This is the shaft of a routing spindle that runs at up to 80,000 rpm, 1,000 a year. Stations are in mm from its nose. Two 10 mm bearings with a spacer fill 25 to 43. A nut, M10 x 0.5 with a 10.010 mm pilot at 22 to 25, clamps them from the front. A rotor core with a 10.00 mm bore sits at 55 to 93 between 3 mm end rings of 10.4 mm bore, and drives with 8.4 Ncm. An 8 mm bearing fills 109 to 115, clamped by an M8 x 0.5 left-hand nut with an 8.010 mm pilot at 115 to 118. Springs press on the rear end, at 123.5, with up to 420 N. They pull a collet into the nose: 5 degrees a side, 7.4 mm at the mouth, with a 5.97 mm tail that may reach 26.3. Its drawbar has 3.99 mm lands. Cutting puts 30 N sideways, 13 mm ahead of the nose.

The collet wears the nose at every tool change, while the rest must stay tough and true. Stainless 440C allows both: the nose is induction hardened to 58 HRC, then cone and seats are ground. The shaft is turned from bar and gun-drilled.

The seats are 10.004 and 8.004 mm, a light press for the bearings and 0.006 mm of play for the nuts' pilots. The rotor's seat is 10.02 mm, so the core is shrunk on with 0.02 mm. Behind it the shaft drops to 9.8 mm, so the core slides on from the rear. A 13 mm collar from 43 to 52 backs the front bearings.

Undercuts at the shoulders and 1 mm thread reliefs let wheel and tool run out. The relief at 22 mm is the weak section ahead of the bearings, 9.2 mm outside and 6 mm inside: 30 x 35 / 62.6 mm³ = 17 MPa.

CAD program (FreeCAD, mm):

```python
"""Shaft."""

import FreeCAD as App
import Part
from FreeCAD import Vector
from math import radians, tan

Z_COLLAR = 15
NOSE_D = 9.4  # passes through the front nut's thread
EDGE = 0.3
FLINGER_THREAD, CUP_THREAD = (10, 0.5), (8, 0.5)  # for the front and the rear nut; the rear one is left-hand, so that starting tightens both
RELIEF, UNDERCUT = 1, 0.4  # run-out of these threads and of the grinding wheel: width, depth on the diameter
FRONT_BORE = 10
REAR_BORE = 8
BEARING_B = 6
FRONT_SEAT = FRONT_BORE + 0.004
REAR_SEAT = REAR_BORE + 0.004
PILOT_L = 3
SPACER_L = 6
ABUTMENT_D = 13
Z_BEARING = 25
Z_REAR_BEARING = 109
Z_SPACER = Z_BEARING + BEARING_B
Z_ABUTMENT = Z_SPACER + SPACER_L + BEARING_B
Z_CUP = Z_REAR_BEARING + BEARING_B
Z_FRONT_THREAD, Z_FRONT_SEAT, Z_REAR_THREAD = Z_COLLAR + 1.5, Z_BEARING - PILOT_L, Z_CUP + PILOT_L + RELIEF
Z_CORE = 55
CORE_L = 38
RING_L = 3
ROTOR_SEAT = FRONT_BORE + 0.02
TAPER = 5
MOUTH_D = 7.4
COLLET_GUIDE = 6
Z_COLLET_END = 26
Z_SOCKET = Z_COLLET_END + 0.3  # an empty collet stops on this floor
DRAWBAR_HOLE = 4
Z_SHAFT_END = Z_REAR_THREAD + 4.5


def steps(start, *rows, inside=False):
    """Points (diameter, z) of a turned outline from rows (diameter or a cone's two, end station, front chamfer, rear chamfer)."""
    points, z, way = [], 0, 2 if inside else -2
    for d, end, front, rear in [(*row, 0, 0)[:4] for row in rows]:
        (a, b), end = d if isinstance(d, tuple) else (d, d), end - start
        points += [(a + way * front, z), (a, z + front), (b, end - rear), (b + way * rear, end)]
        z = end
    return list(dict.fromkeys((round(d, 3), round(z, 3)) for d, z in points))


def bores(start, *rows):
    return steps(start, *rows, inside=True)


def relief(thread):
    return thread[0] - 1.6 * thread[1]


SHAFT_OUT = steps(0, (NOSE_D, Z_FRONT_THREAD - RELIEF, EDGE), (relief(FLINGER_THREAD), Z_FRONT_THREAD), (FLINGER_THREAD[0], Z_FRONT_SEAT - RELIEF, EDGE), (relief(FLINGER_THREAD), Z_FRONT_SEAT),
                  (FRONT_SEAT, Z_ABUTMENT - RELIEF), (FRONT_BORE - UNDERCUT, Z_ABUTMENT), (ABUTMENT_D, Z_CORE - RING_L, 0.2, 0.2),
                  (ROTOR_SEAT, Z_CORE + CORE_L + RING_L), (FRONT_BORE - 0.2, Z_REAR_BEARING), (REAR_BORE - UNDERCUT, Z_REAR_BEARING + RELIEF),
                  (REAR_SEAT, Z_REAR_THREAD - RELIEF), (relief(CUP_THREAD), Z_REAR_THREAD), (CUP_THREAD[0], Z_SHAFT_END, 0, EDGE))
SHAFT_IN = bores(0, ((MOUTH_D, COLLET_GUIDE), (MOUTH_D - COLLET_GUIDE) / 2 / tan(radians(TAPER))), (COLLET_GUIDE, Z_SOCKET), (DRAWBAR_HOLE, Z_SHAFT_END))


def section(outside, inside):
    """Half the section of a round piece."""
    points = [Vector(d / 2, 0, z) for d, z in outside + inside[::-1]]
    return Part.Face(Part.makePolygon(points + points[:1]))


result = section(SHAFT_OUT, SHAFT_IN).revolve(Vector(0, 0, 0), Vector(0, 0, 1), 360)
Part.show(result)
```
